Inside a prosthetic thumb, a sliding rod bends the end joint by pushing on a crank. This part connects the two.

- The pins are 15.2 mm apart.
- Rod end: a fork 4.0 mm wide, its floor 3.7 mm behind the pin. With the thumb fully open, the drive screw's tip comes through this floor to 3.3 mm from the pin. The 2 mm dowel turns in the fork, so it must be fast in this part.
- Crank end: a fork 4.1 mm wide with a fixed 1.95 mm pin, on which this part turns. The fork's floor is 2.5 mm ahead of the pin.
- Load: 307 N of compression when 50 N rests on the thumb's pad; 79 N in normal motion. The part also pulls the thumb open, with up to 194 N if the thumb is held shut.
- The link tilts by about 25° over the stroke. Grease and some sweat.
- Make 2,000 a year.

Push and pull between two pins need only a straight bar. It is 3.8 mm wide, which leaves 0.1 mm a side in the narrower fork, and 3.8 mm high with fully round ends. The ends reach 1.9 mm past each pin, which leaves 1.4 mm to the screw's tip and 0.6 mm to the floor of the crank's fork.

The stresses are small: 307 / (3.8 × 2) = 40 MPa on the pins and about 21 MPa in the shank. The pull puts 194 / (2 × 0.9 × 3.8) = 28 MPa in the walls beside a hole. The outline is thus set by the 0.9 mm of wall round each hole, not by strength.

I mould it in 420 stainless powder, which gives the rounded block in one step, and ream both holes in a jig for their spacing. The rod's hole is 1.99 mm and grips the dowel; the crank's is 2.00 mm and runs on its pin.

The part in CadQuery (millimetres):

```python
"""Thumb push link."""

import math
import cadquery as cq

PIN = 2
PRESS = 0.01
TIGHT = PIN - PRESS
TONGUE_HALF = 1.9
TIP_PIVOT = (41, 5.5)
TIP_CRANK = (0.5, -10.7)
THUMB_ROD_Z = -5.7
THUMB_ROD_PIN = 26.3


def plus(a, b):
    return a[0] + b[0], a[1] + b[1]


PUSH_PINS = ((THUMB_ROD_PIN, THUMB_ROD_Z), plus(TIP_PIVOT, TIP_CRANK))
PUSH_LINK = math.dist(*PUSH_PINS)

link = (
    cq.Workplane("XZ", origin=(0, TONGUE_HALF, 0))
    .center(PUSH_LINK / 2, 0)
    .slot2D(PUSH_LINK + 2 * TONGUE_HALF, 2 * TONGUE_HALF)
    .extrude(2 * TONGUE_HALF)
)

# Reamed pin holes, countersunk on the +Y side
result = (
    link.copyWorkplane(cq.Workplane("ZX", origin=(0, TONGUE_HALF, 0)))
    .pushPoints([(0, 0)])
    .cskHole(TIGHT, TIGHT + 0.4, 90)
    .pushPoints([(0, PUSH_LINK)])
    .cskHole(PIN, PIN + 0.4, 90)
)
```
